This outer tube of a disposable centrifugal filter carries the insert and catches what passes through. Heights are from its rim, downward.

- **Insert:** its flange rests on the rim, from 28.0 to 29.7 mm across, and pushes with 1,300 N in the spin. Below it the insert narrows from 28.0 to 26.7 mm within 1.3 mm, then to 25.4 mm at 68 mm.
- **Cap:** right-hand thread, 31.5 mm across, 0.7 mm deep, two starts at 2 mm pitch, from 1.4 to 7.4 mm. A bead of 30.7 mm bore must pass the first 1.1 mm.
- **Rotor seat:** barrel of 29.3 mm at most, cone 15 mm long, from 27.7 to 6.6 mm.

The tip may lie up to 115 mm down. 15 mL of filtrate must stay below the insert, visible, marked up to 1.5 mL. It meets buffers and 70% ethanol at 0 to 40 °C. Yearly need: 500,000.

Clear medical PP, injection moulded, resists buffers and ethanol and lets the filtrate be seen. The seat fixes the outside: 29.3 mm under the thread, 27.7 mm at the cone, 6.6 mm at the tip.

The bore starts at 27 mm, with a 0.5 mm lead-in that clears the insert where it widens, and has 0.5 degrees of draft. That leaves an even wall of about 1.2 mm. The flat rim offers 77 mm², so 1,300 N gives 17 MPa, against a yield of about 30 MPa.

At 111.8 mm long, the tube holds about 17.5 mL below the insert, enough for the 15 mL.

The neck stays plain for 1 mm before the thread rises, so the cap's bead can pass. Six ticks on the cone, from 0.25 to 1.5 mL, are steps that draw toward the tip and need no slides. The gate is sunk in a dimple there, so its pip can't touch the seat.

CAD program (FreeCAD, mm):

```python
"""Tube."""

import FreeCAD as App
import Part
from FreeCAD import Vector
import math

DRAFT = 0.5
TAPER = math.tan(math.radians(DRAFT))
DIMPLE_DEEP, PIP_D = 0.3, 1.2  # a gate is sunk in a dimple, so that its pip stays within the face
THREAD_D = 31.5
THREAD_L = 6
TUBE_L, BARREL_D, SHOULDER_D, TIP_D, CONE_L = 111.8, 29.3, 27.7, 6.6, 15
CONE_WALL, TIP_WALL, SHOULDER_R, TIP_R, TUBE_DIMPLE_D = 1.2, 1.4, 1.5, 0.4, 3.2
NECK_D, TUBE_BORE, RIM_LEAD_IN, RIM_LEAD_IN_L = 29.7, 27, 0.5, 1
THREAD_Z, THREAD_RUN_OUT = 1.4, 0.4  # the plain neck passes the cap's bead when the rim itself meets the liner
CONE_SLOPE = (SHOULDER_D - TIP_D) / 2 / CONE_L
CONE_MARKS, CONE_MARKS_AT, CONE_TICK_W = {0.25: 6, 0.5: 8, 0.75: 6, 1: 8, 1.25: 6, 1.5: 8}, 240, 0.35  # mL: length; degrees round the axis


def turned(points, arc=360):
    """The (radius, z) profile, revolved round the z axis from +x."""
    wire = Part.makePolygon([Vector(r, 0, z) for r, z in points + points[:1]])
    return Part.Face(wire).revolve(Vector(0, 0, 0), Vector(0, 0, 1), arc)


def corners(solid, *points):
    """The circular edges at the given (radius, z) points."""
    circles = [e for e in solid.Edges if isinstance(e.Curve, Part.Circle)]
    return [e for e in circles
            if any(abs(e.Curve.Radius - r) < 1e-4 and abs(e.Curve.Center.z - z) < 1e-4 for r, z in points)]


def dimple(d, z, inward):
    """The ring that is sunk round a gate's pip."""
    floor = z + inward * DIMPLE_DEEP
    return turned([(PIP_D / 2, z), (PIP_D / 2, floor), (d / 2 - DIMPLE_DEEP, floor), (d / 2, z)])


shoulder, floor, neck, mouth = TUBE_L - CONE_L, TUBE_L - TIP_WALL, NECK_D / 2, TUBE_BORE / 2
thread_end = THREAD_Z + THREAD_L
floor_r = TIP_D / 2 + TIP_WALL * CONE_SLOPE - CONE_WALL * (1 + CONE_SLOPE**2) ** 0.5
knee = (floor_r + floor * CONE_SLOPE - mouth) / (CONE_SLOPE - TAPER)
bore = mouth - knee * TAPER
tube = turned([
    (mouth + RIM_LEAD_IN, 0), (neck, 0), (neck, THREAD_Z - THREAD_RUN_OUT), (THREAD_D / 2, THREAD_Z), (THREAD_D / 2, thread_end),
    (BARREL_D / 2, thread_end + THREAD_RUN_OUT), (SHOULDER_D / 2, shoulder), (TIP_D / 2, TUBE_L), (0, TUBE_L), (0, floor),
    (floor_r, floor), (bore, knee), (mouth - RIM_LEAD_IN_L * TAPER, RIM_LEAD_IN_L),
])
tube = tube.makeFillet(SHOULDER_R, corners(tube, (SHOULDER_D / 2, shoulder), (bore, knee)))
tube = tube.makeFillet(TIP_R, corners(tube, (TIP_D / 2, TUBE_L), (floor_r, floor)))
tube = tube.cut(dimple(TUBE_DIMPLE_D, TUBE_L, -1))
# Ticks on the cone: steps that draw toward the tip, at the levels that the inner cone gives
for ml, length in CONE_MARKS.items():
    z = floor - ((floor_r**3 + 3000 * ml * CONE_SLOPE / math.pi) ** (1 / 3) - floor_r) / CONE_SLOPE
    r = TIP_D / 2 + (TUBE_L - z - CONE_TICK_W / 2) * CONE_SLOPE
    arc = math.degrees(length / r)
    low, size = z - CONE_TICK_W / 2, 2 * CONE_TICK_W
    tick = turned([(r, low), (r + size, low), (r + size, low + size), (r, low + size)], arc)
    tube = tube.cut(tick.rotated(Vector(0, 0, 0), Vector(0, 0, 1), CONE_MARKS_AT - arc / 2))

result = tube
Part.show(result)
```
